A sampler's housing needs a lid that service staff can take off quickly. Heights are measured down from its top face.

- Housing: 383 long and 106 deep. The end walls' outer faces are the housing's ends, and their upper edges lie 16 down; the lid rests on them.
- Rear panel: its outer face is 1 inside the housing's rear, with M3 threads 10 down, at the middle and 160 each side.
- Front: the lid closes it down to the front panel's edge, 17.5 down. An arm passes below, its top 24 down.
- Moving parts inside rise to 3.3 down.
- Each end carries a moulded cap, fixed from inside by two 3 mm screws, 9 down and 42 each side of mid-depth.
- Earth: the housing holds mains parts. Its rear panel is earthed, and the lid must be earthed to it through its screws.

It is the most visible face, and gets wiped with wet cloths. Yearly need: 400.

Only 3.3 mm lies between the top face and the moving parts, so the lid has to be thin and yet must not sag. A flat 1 mm sheet over 383 would hang 1.2 mm under its own weight, before anyone leans on it. Folding all four edges down makes a shallow box, and 2.3 mm stays free beneath.

The front and rear edges are 17.3 deep: the front one ends 0.2 above the front panel's edge, well over the arm. The end flanges are 16 deep and stand on the end walls.

Three 3.4 mm holes in the rear edge take all the screws that hold it, so it comes off from behind. Each end flange has two 3.2 mm holes for its cap, which stays on the lid.

The blank is laser-cut from DC01, folded and powder-coated, which gives a clean face that stands wiping. The steel is masked and stays bare under the heads of the three rear screws, so that they earth the lid.

The model, in build123d:

```python
"""Lid. Its top lies on z = 0."""

import math
from build123d import *

X, Y, Z = Vector(1, 0, 0), Vector(0, 1, 0), Vector(0, 0, 1)  # along the arm, along the housing, up
SIDES = (-1, 1)
CLEAR = {3: 3.4, 4: 4.5, 5: 5.5}
DEPTH, HALF, HEIGHT = 106, 191.5, 299
MIDDLE = -DEPTH / 2
COVER_T = 1
SLOT_HIGH = 281.5
PLATE_H = 283
LID_SCREWS = [(y, 289) for y in (-160, 0, 160)]
CROWN_SCREWS = [(s * 42, 290) for s in SIDES]  # for each end's cap: from mid-depth, and up from the housing's underside
UP = (Align.CENTER, Align.CENTER, Align.MIN)


def facing(point, way):
    """A place whose z axis points that way."""
    return Plane(origin=point, z_dir=way).location


def block(x0, x1, y0, y1, z0, z1, mode=Mode.ADD):
    with Locations(((x0 + x1) / 2, (y0 + y1) / 2, (z0 + z1) / 2)):
        Box(abs(x1 - x0), abs(y1 - y0), abs(z1 - z0), mode=mode)


def drill(points, way, d, depth, tip=False):
    """Holes that go in from these points along way; with tip they end in the drill's point."""
    with Locations(*[facing(p, way) for p in points]):
        Cylinder(d / 2, depth, align=UP, mode=Mode.SUBTRACT)
    if tip:
        with Locations(*[facing(Vector(p) + way * depth, way) for p in points]):
            Cone(d / 2, 0, 0.3 * d, align=UP, mode=Mode.SUBTRACT)


def flange(a, b, web, inward, length, t, radius=None, angle=90, relief=(0, 0), wrap=0):
    """An edge flange on the outside corner line a to b. web points into the parent face and inward through it.
    relief: slots beside its two ends; wrap: how far the leg runs on past them to close a corner."""
    a, b, outer, turn = Vector(a), Vector(b), (radius or t) + t, math.radians(angle)
    plane = Plane(origin=a, x_dir=web, z_dir=web.cross(inward))
    run, back = (b - a).normalized(), outer * math.tan(turn / 2)
    leg, centre = Vector(-math.cos(turn), math.sin(turn)), Vector(back, outer)
    on = lambda r, share: centre + Vector(-math.sin(turn * share), -math.cos(turn * share)) * r
    for start, size, reach in ((0, (b - a).length, back), (-relief[0], relief[0], back + t), ((b - a).length, relief[1], back + t)):
        if size:
            with BuildSketch(Plane(origin=a + run * start, x_dir=web, z_dir=plane.z_dir)) as corner:
                Rectangle(reach, t, align=Align.MIN)
            extrude(corner.sketch, size, dir=run, mode=Mode.SUBTRACT)
    with BuildSketch(plane) as bend:
        with BuildLine():
            ThreePointArc(*[on(outer, k) for k in (0, 0.5, 1)])
            ThreePointArc(*[on(outer - t, k) for k in (0, 0.5, 1)])
            Line(on(outer, 0), on(outer - t, 0))
            Line(on(outer, 1), on(outer - t, 1))
        make_face()
    extrude(bend.sketch, (b - a).length, dir=run)
    with BuildSketch(Plane(origin=a - run * wrap, x_dir=web, z_dir=plane.z_dir)) as wall:
        Polygon(on(outer, 1), on(outer - t, 1), on(outer - t, 1) + leg * (length - back), on(outer, 1) + leg * (length - back), align=None)
    extrude(wall.sketch, (b - a).length + 2 * wrap, dir=run)


t, lip = COVER_T, HEIGHT - SLOT_HIGH - 0.2
with BuildPart() as lid:
    block(-DEPTH + 2 * t, -2 * t, 2 * t - HALF, HALF - 2 * t, -t, 0)
    for x, web in ((0, -X), (-DEPTH, X)):
        flange((x, 2 * t - HALF, 0), (x, HALF - 2 * t, 0), web, -Z, lip, t, wrap=2 * t - 0.2)
    for s in SIDES:
        flange((-DEPTH + 2 * t, s * HALF, 0), (-2 * t, s * HALF, 0), Y * -s, -Z, HEIGHT - PLATE_H, t)
    drill([(-DEPTH, y, h - HEIGHT) for y, h in LID_SCREWS], X, CLEAR[3], t)
    drill([(MIDDLE + x, -HALF, h - HEIGHT) for x, h in CROWN_SCREWS], Y, 3.2, 2 * HALF)

result = lid.part
```
